- A robot arm travels with a transport bracket screwed to its shoulder. Once the bracket is off, this piece covers its seat.
- The seat is a flat-bottomed oval pocket, 70 × 28 mm, with fully round ends.
- Three M6 threads lie on the pocket's long axis, at −21, 0 and +21 mm from its centre. They lead into the shoulder and must stay closed by their screws.
- No working load; indoor air and students' hands.
- The customer takes it off and puts it back when the arm is moved.
- 500 a year.

This is a cover with no load, so thin sheet will do: DC01 steel, 1.5 mm thick, laser cut, deburred and zinc coated. Steel bears the M6 heads each time the plate is refitted.

The outline is an oval of 67 × 25 mm, which leaves 1.5 mm all round in the 70 × 28 mm pocket. The plate can't jam on the pocket's wall, and a fingernail or blade can lift it out. Three 6.6 mm holes at 21 mm pitch let the screws find their threads without matching the plate to its shoulder. With all three screws in place, the threaded holes into the shoulder are closed.

It stays flat, with no bend or countersink, so cutting gives it its whole shape and either face can lie outward.

CAD program (build123d, mm):

```python
"""Pocket plate."""

import math
from dataclasses import dataclass
from build123d import *

X, Y, Z, ORIGIN = Vector(1, 0, 0), Vector(0, 1, 0), Vector(0, 0, 1), Vector(0, 0, 0)
PITCH = {2: 0.4, 3: 0.5, 4: 0.7, 5: 0.8, 6: 1, 8: 1.25, 10: 1.5, 12: 1}  # ISO 261 coarse; M12 is fine
CLEAR = {2: 2.4, 3: 3.4, 4: 4.5, 5: 5.5, 6: 6.6, 8: 9}  # ISO 273 medium
SHEET = 1.5


@dataclass(frozen=True, eq=False)
class Holes:
    """Like holes, drilled at spots against the way out. kind: plain, tapped or reamed. head: a counterbore's diameter and depth."""

    spots: list
    out: Vector
    d: float
    depth: float
    kind: str = "plain"
    through: bool = False
    head: tuple = None

    @property
    def drill(self):
        return round({"tapped": self.d - PITCH.get(self.d, 0) + 0.01, "reamed": self.d - 0.2}.get(self.kind, self.d), 1)

    @property
    def drilled(self):
        """How deep the drill cuts its full diameter."""
        return self.depth + (0.5 if self.through else {"tapped": 3 * PITCH.get(self.d, 0), "reamed": 1}.get(self.kind, 0))


def circle_of(angles, diameter, centre=ORIGIN, axis=Z, first=0):
    """Points on a pitch circle, from a count or a list of angles. They run from x to y about z, x to z about y, and y to z about x."""
    u, v = (X, Y) if axis.Z else (X, Z) if axis.Y else (Y, Z)
    angles = [first + 360 * k / angles for k in range(angles)] if isinstance(angles, int) else angles
    return [Vector(centre) + (u * math.cos(math.radians(a)) + v * math.sin(math.radians(a))) * (diameter / 2) for a in angles]


POCKET_ANGLE, POCKET_Z, POCKET_FLOOR, POCKET_SIZE, POCKET_BACK, POCKET_PITCH = 251, 232, 99, (70, 28), 88, 21
POCKET_OUT = circle_of([POCKET_ANGLE], 2)[0]
POCKET_AT = POCKET_OUT * POCKET_FLOOR + Z * POCKET_Z
POCKET_THREADS = Holes([POCKET_AT + POCKET_OUT.cross(Z) * k * POCKET_PITCH for k in (-1, 0, 1)], POCKET_OUT, 6, POCKET_FLOOR - POCKET_BACK, "tapped", True)

with BuildPart() as part:
    with BuildSketch():
        SlotOverall(*(v - 3 for v in POCKET_SIZE))
        with GridLocations(POCKET_PITCH, 0, len(POCKET_THREADS.spots), 1):
            Circle(CLEAR[6] / 2, mode=Mode.SUBTRACT)
    extrude(amount=SHEET)

result = part.part
```
